The moving end of a drag chain has to be held beside the motor block of a pipetting robot, and travels with it. Measure from the block's top left front corner. The block's top is flat, 48 mm wide, and can take threads. The chain's end is 24 mm wide and centred 31 mm to the left, with its upper face 1.5 mm below the block's top and two M3 threads 17 and 27 mm back. A sheet cover's front wall crosses the block 19 mm back, 1 mm above its top; beside the block it has a window 28 mm wide for the chain, with its top edge 2.5 mm above the block's top. Chain and cables weigh at most 2 N. Users wipe the area with 70% ethanol, and 300 pieces are required each year.

The chain's end lies almost level with the block's top, so a flat L of sheet reaches it without a bend. It is laser-cut from 1.52 mm stainless steel 304, which stands ethanol with no coating.

The leg on the block is 18 mm wide. A wider one would run under the cover's front wall, where there is only 1 mm of height for 1.52 mm of sheet. The other leg is as wide as the chain, 24 mm, and runs 33 mm back through the window with 2 mm to spare at each side.

The leg overhangs the block, with the chain 31 mm out. The stress at the block's edge is 2 × 31 / (18 × 1.52² / 6) = 9 MPa, so the thin sheet is ample.

Two 3.4 mm holes take the screws into the block, and two more take those into the chain, which draw its end up against the lug. A cap head would not fit on the front chain screw: 5.5 mm wide, it would reach 19.75 mm back, 0.75 mm into the cover's front wall, and the window leaves only 1 mm above the lug for a head 3 mm high. A button head, 1.65 mm high, is too high as well. The chain's screws are therefore countersunk, M3 x 6. Their heads are 1.86 mm high, more than the sheet's thickness, so the countersinks are only 5.9 mm wide and the heads stand 0.4 mm proud. That leaves 0.6 mm under the window's edge, and the heads' cones end 1.46 mm down, within the sheet, clear of the chain's threads.

All corners are rounded to 1.5 mm, as cables and hands pass close by. The laser-cut edges would be sharp to a hand that wipes here, so they are brushed to a 0.3 mm break on both faces.

The part in build123d (millimetres):

```python
"""Y chain lug.

Places are the robot's: the motor block's top left front corner is at (-257, 112, 573).
The finished lug's origin is the middle of the underside of its 65 x 18 leg, 10.5 left of that corner and 9 back.
"""

from itertools import product as each_of
from build123d import *

Y = Vector(0, 1, 0)
Z = Vector(0, 0, 1)
UP = (Align.CENTER, Align.CENTER, Align.MIN)
CUT = Mode.SUBTRACT


class Block:
    """The room that a piece or feature takes. A piece's origin is the middle of its block's underside."""

    def __init__(self, left, right, front, back, bottom, top):
        self.left, self.right = left, right
        self.front, self.back = front, back
        self.bottom, self.top = bottom, top

    def but(self, **faces):
        own_faces = {"left": self.left, "right": self.right, "front": self.front, "back": self.back, "bottom": self.bottom, "top": self.top}
        return Block(**{**own_faces, **faces})

    def mirrored(self):
        return self.but(left=-self.right, right=-self.left)

    @property
    def size(self):
        return Vector(self.right - self.left, self.back - self.front, self.top - self.bottom)

    @property
    def middle(self):
        return Vector(self.left, self.front, self.bottom) + self.size / 2

    @property
    def at(self):
        return Pos(self.middle.X, self.middle.Y, self.bottom)


class Screws:
    """A pattern of screws or studs. It places them, and gives the holes to both pieces that they join."""

    def __init__(self, name, kind, d, length, way, points, sunk=0):
        self.name, self.kind, self.d, self.length = name, kind, d, length
        self.way = way  # where the shanks point
        self.points = points  # where the heads bear
        self.sunk = sunk  # depth of the counterbores

    def nuts(self, name, kind, grip):
        """The nuts that bear from the other side."""
        return Screws(name, kind, self.d, self.length - grip, -self.way, [point + self.way * grip for point in self.points])

    @property
    def places(self):
        return [Plane(point, z_dir=-self.way).location for point in self.points]


def grid(*axes):
    return [Vector(point) for point in each_of(*[a if isinstance(a, tuple) else (a,) for a in axes])]


CAP, BUTTON, SUNK = SCREW_KINDS = "ISO4762", "ISO7380", "ISO10642"
CLEAR = {3: 3.4, 4: 4.5, 5: 5.5, 6: 6.6, 8: 9}
COUNTERBORE = {3: 6.5, 4: 7.5, 5: 10, 6: 11}
MGN15_TOP = 16  # height of a miniature ball rail with its carriage
CHAIN_WIDE, CHAIN_HIGH, CHAIN_HOLES = 24, 20, (6, 16)
SKIN = 1.52
EDGE_BREAK = 0.3  # brushed on the cut edges, which a hand meets
PROUD = 0.4  # the chain screws' heads are higher than the sheet is thick; the cover's window leaves 1 above it
BEAM = Block(-335, 335, 432, 495.5, 274, 375)
CARRIAGE = Block(-278, -158, 424, 504, BEAM.top + MGN15_TOP, 400)
ARM = Block(CARRIAGE.left, -263, 97, 500, 340, 460)
ARM_COVER = Block(-305, ARM.right, ARM.front - 6, 420, ARM.bottom - SKIN, ARM.top + SKIN)
Y_CHAIN, Y_CHAIN_SIZE = Plane((-288, 215, ARM_COVER.top), x_dir=-Y, z_dir=Z), (45, 112, 42)
SADDLE = Block(ARM.right + MGN15_TOP, -209, 126, 184, 337, 423)
COLUMN = Block(SADDLE.right, -200, 105, 183, 305, 573)
Z_CAP = Block(-257, COLUMN.left, 112, 224, 554, COLUMN.top)
HOOD = Block(-316, -207, 131, Z_CAP.back + SKIN, 505, 617)
Y_LUG = Block(Y_CHAIN.origin.X - CHAIN_WIDE / 2, -235, Z_CAP.front, HOOD.front - 1, Z_CAP.top, Z_CAP.top + SKIN)
Y_LUG_SCREWS = Screws("Y lug screw", CAP, 3, 6, -Z, grid((-251, -241), Y_LUG.middle.Y, Y_LUG.top))
Y_END_SCREWS = Screws("Y chain end screw", SUNK, 3, 6, -Z, [
    Y_CHAIN.from_local_coords((Y_CHAIN_SIZE[1] - Y_CHAIN_SIZE[2] + x, 0, Y_LUG.top + PROUD - Y_CHAIN.origin.Z)) for x in CHAIN_HOLES])


def solid(block, radius=0, axis=Axis.Z, mode=Mode.ADD):
    """A block, with its edges along the axis rounded."""
    with BuildPart() as tool:
        with Locations(block.middle):
            Box(*block.size)
        if radius:
            fillet(tool.edges().filter_by(axis), radius)
    add(tool.part, mode=mode)


def drill(points, way, d, depth):
    with Locations(*[Plane(point, z_dir=way) for point in points]):
        Cylinder(d / 2, depth, align=UP, mode=CUT)


def cleared(*patterns):
    """Clearance holes, with their counterbores or countersinks."""
    for screws in patterns:
        drill(screws.points, screws.way, CLEAR[screws.d], screws.length)
        if screws.sunk:
            drill(screws.points, -screws.way, COUNTERBORE[screws.d], screws.sunk)
        if screws.kind == SUNK:
            with Locations(*[Plane(point, z_dir=screws.way) for point in screws.points]):
                Cone(1.12 * screws.d, screws.d / 2, 0.62 * screws.d, align=UP, mode=CUT)


def own(piece, block):
    """The piece about its own origin."""
    with BuildPart() as moved:
        add(block.at.inverse() * piece.part)
    return moved.part


with BuildPart() as lug:
    solid(Y_LUG)
    solid(Y_LUG.but(right=Y_LUG.left + CHAIN_WIDE, back=Y_LUG.back + 15))
    fillet(lug.edges().filter_by(Axis.Z), 1.5)
    chamfer(lug.edges().group_by(Axis.Z)[0] + lug.edges().group_by(Axis.Z)[-1], EDGE_BREAK)
    cleared(Y_LUG_SCREWS, Y_END_SCREWS)

result = own(lug, Y_LUG)
```
